- Job: locate a removable battery box on a vehicle frame, and keep its back edge from lifting.
- Datum: the outer face of the frame's front plate. The peg stands square to it.
- Frame side: 12 mm structural steel plate with a 10.3 mm through hole. The back of the plate must stay flush.
- Box side: a 1.5 mm sheet wall whose outer face must stop 32 mm from the datum. It has a 10.6 mm hole and slides on along the peg's axis.
- Load: take the box as 28 kg. A 3 g bump shared by two pegs gives 410 N upward on each, at the sheet wall.
- Indoors, with dust and coolant drips. The frame is painted after the peg is in.
- 400 a year.

The peg must stop the box at 32 mm and hold its wall down, so it is a stepped pin. A 14 mm body 32 mm long forms the stop. A 10 mm nose runs 6 mm further, through the sheet. The 0.6 mm of play in the box's hole leaves room for paint and lets two pegs enter together.

At the frame a 10 mm spigot enters the plate by 10 of its 12 mm. The last 2 mm takes a plug weld from behind, which can be left flush. S355 welds well to the plate.

The weakest section is the spigot at the plate's face: 410 N x 33 mm = 13.5 N m on 98 mm³, or about 138 MPa. That is well under the steel's 355 MPa.

Everything is round on one axis, so the peg is turned from bright bar. A 1 mm chamfer at each end leads it into both holes.

CAD program (build123d, mm):

```python
"""Box peg. The box slides up to its shoulder; its nose holds the back wall down."""

from build123d import *

UP = (Align.CENTER, Align.CENTER, Align.MIN)
DOWN = (Align.CENTER, Align.CENTER, Align.MAX)
FRAME_T = 12
PEG_D = 14
PEG_SPIGOT = 10
PEG_NOSE_L = 6
BOX_GAP = 32

with BuildPart() as peg:
    Cylinder(PEG_SPIGOT / 2, FRAME_T - 2, align=DOWN)
    Cylinder(PEG_D / 2, BOX_GAP, align=UP)
    Cylinder(PEG_SPIGOT / 2, BOX_GAP + PEG_NOSE_L, align=UP)
    chamfer([peg.edges().sort_by(Axis.Z)[0], peg.edges().sort_by(Axis.Z)[-1]], 1)

result = peg.part
```
